Please design the upright shaft that drives a large internal gear in a ball robot. It takes its torque from a bought mitre gear and turns the ring about 26 times slower.

All heights count from the mitre gears' apex, positive toward the ring's teeth:
- Ring: 370 teeth, module 1, 20°, from 3 to 7.4 mm. The shaft stands 177.6 mm from the ring's centre, which includes 0.1 mm for give.
- Bearings, 4 mm bore, inner shoulder 5.6 mm: 9 to 13 mm, and −24.5 to −20.5 mm. The lower seat allows the shaft 0.25 mm of downward float.
- Mitre gear: 6 mm bore, from −20 to −10 mm, M3 set screw at −17 mm. It goes on from below.
- The mating mitre gear's front is 10 mm from the shaft's axis.

Peak torque at the ring is 6.9 N m, at up to 680 rpm on this shaft. Greased, indoors, two a year.

The ring's pitch radius is 185 mm, so the shaft's position leaves 7.4 mm for the pinion. Fourteen teeth give 7.0 mm and a ratio of 26.4. A profile shift of 0.3 mm and the 0.1 mm for give fill the rest. The shift also avoids the undercut that 14 plain teeth would have.

Teeth and shaft are one piece of C45, turned and then hobbed. A separate pinion would need its own fixing in very little height. The teeth run from 3 to 8 mm, so they still cover the ring's when the shaft floats down by 0.25 mm.

The ring's teeth push with 6.9 / 0.185 = 37 N. That bends the upper 4 mm journal to only about 10 MPa.

Below the teeth an 8 mm body ends in a shoulder for the mitre gear, then a 6 mm seat with a flat for its set screw. The 5.5 mm collars bear on the inner rings only, and the lower one lets the gear slide on.

CAD program (CadQuery, mm):

```python
"""Ring pinion."""

import math
import cadquery as cq

SLIP = 0.02  # off a shaft or spigot that is pushed in by hand
EDGE = 0.3  # lead-in chamfers
FLAT = 0.5
B684 = (4, 9, 4, 5.6)
MODULE = 1
PRESSURE = math.radians(20)
BACKLASH = 0.1
SHIFT = 0.3  # of the ring pinion
RING_PINION_TEETH = 14
PIN_D = 5.5
MITRE_BACK = 20
MITRE_BORE = 6
MITRE_FRONT = 10
MITRE_SCREW = 17
RING_PINION_Z, RING_PINION_BODY = (3, 8), 8
TOP_BEARING_Z = 9
LOW_BEARING_Z = -20.5
AXLE_FLAT_W = 5


def polar(radius, degrees):
    return radius * math.cos(math.radians(degrees)), radius * math.sin(math.radians(degrees))


def stepped(start, steps):
    """(r, z) along a row of (diameter, end) steps of a shaft, with its sharp corners chamfered."""
    points = []
    for k, (d, end) in enumerate(steps):
        r, begin = d / 2, steps[k - 1][1] if k else start
        cut = min(EDGE, (end - begin) / 3)
        before, after = (d - steps[n][0] > 3 * cut if 0 <= n < len(steps) else True for n in (k - 1, k + 1))
        points += [(r - cut, begin), (r, begin + cut)] if before else [(r, begin)]
        points += [(r, end - cut), (r - cut, end)] if after else [(r, end)]
    return points


def tooth_gaps(teeth, height, shift=0):
    """All that a hob takes from a blank; a tooth points along x."""
    pitch_r = MODULE * teeth / 2
    base, root, past = pitch_r * math.cos(PRESSURE), pitch_r - MODULE * (1.25 - shift), pitch_r + MODULE * (1.1 + shift)
    involute = lambda r: math.sqrt(max(r / base, 1) ** 2 - 1) - math.acos(min(base / r, 1))
    thick = MODULE * (math.pi / 2 + 2 * shift * math.tan(PRESSURE)) - BACKLASH
    flank = lambda r, side: polar(r, side * (180 / teeth - math.degrees(thick / (2 * pitch_r) + involute(pitch_r) - involute(r))))
    low, undercut = max(base, root + 0.3), teeth < 17 * (1 - shift)
    middle = (low + past) / 2
    floor = [(root, (0.9 if undercut else 0.7) * flank(low, side)[1]) for side in (1, -1)]
    gap = (
        cq.Workplane("XY")
        .moveTo(*flank(low, 1))
        .threePointArc(flank(middle, 1), flank(past, 1))
        .threePointArc((past, 0), flank(past, -1))
        .threePointArc(flank(middle, -1), flank(low, -1))
        .lineTo(*floor[1])
        .lineTo(*floor[0])
        .close()
        .extrude(height)
        .val()
    )
    return cq.Workplane("XY").polarArray(0, 180 / teeth, 360, teeth).eachpoint(lambda loc: gap.moved(loc))


def tip_d(teeth, shift=0):
    return MODULE * (teeth + 2 + 2 * shift)


def flat(d, z, length, depth=FLAT):
    """What is milled off for a set screw on the +x side of a shaft."""
    return cq.Workplane("XY").box(d, d, length, centered=(False, True, True)).translate((d / 2 - depth, 0, z))


RING_PINION = stepped(LOW_BEARING_Z - B684[2], [(B684[0], LOW_BEARING_Z), (PIN_D, -MITRE_BACK), (MITRE_BORE - SLIP, -MITRE_FRONT), (RING_PINION_BODY, RING_PINION_Z[0]),
                                                (tip_d(RING_PINION_TEETH, SHIFT), RING_PINION_Z[1]), (PIN_D, TOP_BEARING_Z), (B684[0], TOP_BEARING_Z + B684[2])])

result = (
    cq.Workplane("XZ")
    .polyline([(0, RING_PINION[0][1]), *RING_PINION, (0, RING_PINION[-1][1])])
    .close()
    .revolve(360, (0, 0), (0, 1))
    .cut(tooth_gaps(RING_PINION_TEETH, TOP_BEARING_Z, SHIFT))
    .cut(flat(MITRE_BORE, -MITRE_SCREW, AXLE_FLAT_W))
)
```
